The elbow of a small robot has an opening in the underside of its inner arm. Please close it with a removable lid that also keeps the reducer's grease in. Depths are from the arm's outer face, on the joint's axis.

- Recess 74 across, 3 deep, with four M3 threads on a 66 circle at 45°, 135° and so on.
- Well 52 across, down to 19. Eight M3 cap screws stand on its floor, on a 44 circle, with heads 5.5 across.
- Bore 35, from 19 to 27, with a 1 mm chamfer at its mouth. The grease is beyond it; the screw heads must stay dry.
- On the axis the reducer's drive turns, in the grease: a washer 26 across with its face at depth 26, and on it other screw heads, which sweep a circle 25.5 across and reach out to depth 22. The lid must not touch them.

The lid must end flush with the arm. There is no pressure to speak of, only grease and the arm's motion. It comes off rarely, and may then stick. Indoor use; 300 a year.

Sealing at the outer recess would leave the screw heads in the grease. So the lid carries a long plug that seals in the 35 mm bore, inside the ring of screws.

The plug is 34.8 mm across and passes the screw heads with 1.85 mm to spare. It ends at depth 25, 6 mm into the bore. Its O-ring groove starts 1.5 mm from the end, so the 2 mm cord lies beyond the bore's chamfer. The cord has 1.6 mm of room, a squeeze of 20%.

The plug is a tube with a 3.65 mm wall, which drops to 2.15 mm under the groove. Its hollow is 27.5 mm across, so the drive's screw heads turn inside it with 1 mm to spare all round, and its end stays 1 mm clear of their washer. The lid itself is 3 mm thick and fills the recess with 0.15 mm of play all round.

All of this is round, so it is turned from 6061-T6, drilled and painted. Four countersunk screws sit flush. Two more M3 threads on the same circle take jacking screws, which push the plug out against a sticking seal.

The part in build123d (millimetres):

```python
"""Elbow cap. The origin is on the joint's axis at the recess's floor, and z points out of the arm: the outer face is z = 3, and a depth is 3 - z."""

import math
from types import SimpleNamespace as Sizes
from build123d import *

CLEARANCE = {3: 3.4, 4: 4.5, 5: 5.5, 8: 9}
SINK_D = {3: 6.8, 4: 9}  # for ISO 10642
LEAD_IN = 0.5
ARM_T = 30
ELBOW_SEAT = 3
ELBOW_WEB = 8
CAP_T = 3
CAP_SCREWS = 4
CAP_JACKS = (0, 180)
CAP_ENTRY = 6
CAP_PLAY = 0.1
CAP_WALL = 3.75
CAP_LAND = 1.5
CAP_GROOVE = (2.65, 1.6)
ELBOW_CAP = Sizes(d=74, well=52, pcd=66, seal=31.5, bore=35, well_depth=ARM_T - ELBOW_SEAT - ELBOW_WEB)
DOWN = (Align.CENTER, Align.CENTER, Align.MAX)


def circle_of(pcd, count, centre=(0, 0)):
    """Holes on a bolt circle, half a step off the x axis."""
    return at_angles(pcd, [(k + 0.5) * 360 / count for k in range(count)], centre)


def at_angles(pcd, angles, centre=(0, 0)):
    return [(centre[0] + pcd / 2 * math.cos(math.radians(a)), centre[1] + pcd / 2 * math.sin(math.radians(a))) for a in angles]


def broken(points):
    """The corners of an outline; one with a third number is chamfered by it."""
    corners = []
    for k, (r, z, *size) in enumerate(points):
        for other in (points[k - 1], points[(k + 1) % len(points)]) if size else ():
            share = size[0] / math.dist((r, z), other[:2])
            corners.append((r + (other[0] - r) * share, z + (other[1] - z) * share))
        corners += [] if size else [(r, z)]
    return corners


def turned(points):
    """Revolves the half section (radius, height) about z."""
    with BuildSketch(Plane.XZ) as section:
        Polygon(*broken(points), align=None)
    revolve(section.sketch, Axis.Z)


def top(z, points=((0, 0),)):
    """Places for holes that go down from the height z."""
    return [Pos(x, y, z) for x, y in points]


def bore(places, d, depth, lead_in=0):
    with Locations(*places):
        Cylinder(d / 2, depth, align=DOWN, mode=Mode.SUBTRACT)
        if lead_in:
            Cone(d / 2, d / 2 + lead_in, lead_in, align=DOWN, mode=Mode.SUBTRACT)


def cap_end(cap):
    return CAP_T - cap.well_depth - CAP_ENTRY


def cap_groove(cap):
    """The O-ring groove's side toward the plug's end."""
    return cap_end(cap) + CAP_LAND


def cap_outside(cap):
    """From the plug's end up to the outer face."""
    plug, rim = cap.bore / 2 - CAP_PLAY, cap.d / 2 - 0.15
    return [(plug, cap_end(cap), LEAD_IN), (plug, 0), (rim, 0, 0.3), (rim, CAP_T, 0.3)]


cap = ELBOW_CAP

hollow = cap.bore / 2 - CAP_WALL
with BuildPart() as lid:
    turned([(0, 0), (hollow, 0), (hollow, cap_end(cap)), *cap_outside(cap), (0, CAP_T)])
    with BuildSketch(Plane.XY.offset(cap_groove(cap))):
        Circle(cap.bore / 2)
        Circle(cap.bore / 2 - CAP_GROOVE[1], mode=Mode.SUBTRACT)
    extrude(amount=CAP_GROOVE[0], mode=Mode.SUBTRACT)
    with Locations(*top(CAP_T, circle_of(cap.pcd, CAP_SCREWS))):
        CounterSinkHole(CLEARANCE[3] / 2, SINK_D[3] / 2, counter_sink_angle=90)
    bore(top(CAP_T, at_angles(cap.pcd, CAP_JACKS)), 3, CAP_T)

result = lid.part
```
